Back closure of an instrument cabinet, with electrics on one side and reagent bottles on the other.
- Datum: cabinet centreline and floor; x, z in mm, as drawn from the front.
- Cabinet: 988 wide, 433.5 high. M4 threads at x = ±483, z = 30, 215, 400, and at x = −300, 0, 300, z = 422.5.
- A mains panel stays in place when this part comes off. It covers x −203 to −61, z 3 to 215, 1 mm inside. Its devices and screw heads lie within x −192 to −70, z 11 to 194.
- Two 80 mm fans blow inward at (−410, 135) and (−310, 135), with M4 holes on a 71.5 square. Their air leaves low on the same side.
- A removable door plate covers x −53 to 478, z 5 to 270, with M4 thumb screws at x = 95 and 400, z = 14 and 261. Bottles 180 high pass behind it, their bases lifted to z = 48.
- An earth connection is needed. 100 a year.

Everything here lies in one plane, so I keep the part flat: 1 mm DC01 sheet, laser-cut and powder coated. Nine screws hold it to the cabinet, which supplies the stiffness.

The mains window spans x −196 to −68 and z 10 to 208. It clears every device and screw head, and the panel behind laps it by 7 mm all round, so the cover lifts off with the mains still wired.

The door opening is 515 × 225 mm, from z = 25 to 250. A bottle lifted to z = 48 tops out at 228 and passes. The door laps the opening by 8 mm at the sides and by 20 above and below, where its clinch nuts sit.

Each fan breathes through nine 5 mm slots cut to a 38 mm radius. Twenty upright slots, 50 × 5 mm, let about the same area of air out below. An M4 stud at (−225, 50) stands on a masked patch for earthing.

The part in FreeCAD (millimetres):

```python
"""Rear cover."""

import math
import FreeCAD as App
import Part
from FreeCAD import Vector

REAR = Vector(0, 1, 0)


def grid(first, second):
    return [(a, b) for a in first for b in second]


def pair(half, middle=0):
    return (middle - half, middle + half)


def row(count, pitch, middle=0):
    return [middle + (k - (count - 1) / 2) * pitch for k in range(count)]


def around(spots, offsets):
    return [(a + u, b + v) for a, b in spots for u, v in offsets]


CLEAR = {3: 3.4, 4: 4.5, 5: 5.5, 6: 6.6, 10: 10.5, 16: 16.5, 22: 22.3}
CLINCH_HOLE = {3: 4.2, 4: 5.4}
SHEET = 1.5
THIN = 1
EDGE_BREAK, HAND_WINDOW = 0.25, 60  # chamfer on the outline, and on windows and vents with a rim over 60
CASTOR_H = 82
CASTOR_PAD_T = 8
TUBE = 40
FRAME_Z = CASTOR_H + CASTOR_PAD_T
FLOOR_Z = FRAME_Z + TUBE
LEDGE = FLOOR_Z + SHEET
TOP = 565
CAB_HALF = 494
CAB_H = TOP - LEDGE
REAR_SIDE_SPOTS, REAR_TOP_SPOTS = grid(pair(CAB_HALF - 11), (30, 215, 400)), grid((-300, 0, 300), [CAB_H - 11])  # rear
HATCH, HATCH_SPOTS = (-45, 470, 25, 250), grid((95, 400), (14, 261))
FANS = [(-410, 135), (-310, 135)]
FAN_HOLES = grid(pair(35.75), pair(35.75))
COVER_STUD = (-225, 50)
MAINS_WINDOW = (-196, -68, 10, 208)


def oblong(x0, x1, z0, z1, radius):
    """A plate as thick as the sheet, with rounded corners."""
    box = Part.makeBox(x1 - x0, THIN, z1 - z0, Vector(x0, 0, z0))
    return box.makeFillet(radius, [e for e in box.Edges if e.BoundBox.YLength > THIN / 2])


def break_edges(sheet, t, size):
    """Chamfers a sheet's outline and windows on both faces; holes for screws and clinch parts stay sharp."""
    skins = [face for face in sheet.Faces if face.BoundBox.YLength < t / 2]
    rims = [edge for face in skins for wire in face.Wires if wire.Length > HAND_WINDOW for edge in wire.Edges]
    return sheet.makeChamfer(size, rims)


def holes(spots, d):
    return [Part.makeCylinder(d / 2, THIN, Vector(x, 0, z), REAR) for x, z in spots]


def slots(spots, length, width, upright=False):
    r = width / 2
    c = length / 2 - r
    slot = Part.Face(Part.Wire([
        Part.LineSegment(Vector(-c, 0, -r), Vector(c, 0, -r)).toShape(),
        Part.Arc(Vector(c, 0, -r), Vector(c + r, 0, 0), Vector(c, 0, r)).toShape(),
        Part.LineSegment(Vector(c, 0, r), Vector(-c, 0, r)).toShape(),
        Part.Arc(Vector(-c, 0, r), Vector(-c - r, 0, 0), Vector(-c, 0, -r)).toShape(),
    ])).extrude(REAR * THIN)
    if upright:
        slot.rotate(Vector(0, 0, 0), REAR, 90)
    return [slot.translated(Vector(x, 0, z)) for x, z in spots]


def shifted(spots, du, dv):
    return around(spots, [(du, dv)])


cover = oblong(*pair(CAB_HALF - 2), 0, CAB_H, 2)
openings = [oblong(*HATCH, 8), oblong(*MAINS_WINDOW, 3)]
openings += holes(REAR_SIDE_SPOTS + REAR_TOP_SPOTS + around(FANS, FAN_HOLES), CLEAR[4])
openings += holes(HATCH_SPOTS, CLINCH_HOLE[4])
openings += holes([COVER_STUD], 4)
for z in row(9, 8):  # fan grilles
    openings += slots(shifted(FANS, 0, z), 2 * round(math.sqrt(38**2 - z**2)), 5)
openings += slots(grid(row(20, 10, -355), [40]), 50, 5, upright=True)  # air outlet
cover = cover.cut(openings)
cover = break_edges(cover, THIN, EDGE_BREAK)

result = cover
Part.show(result)
```
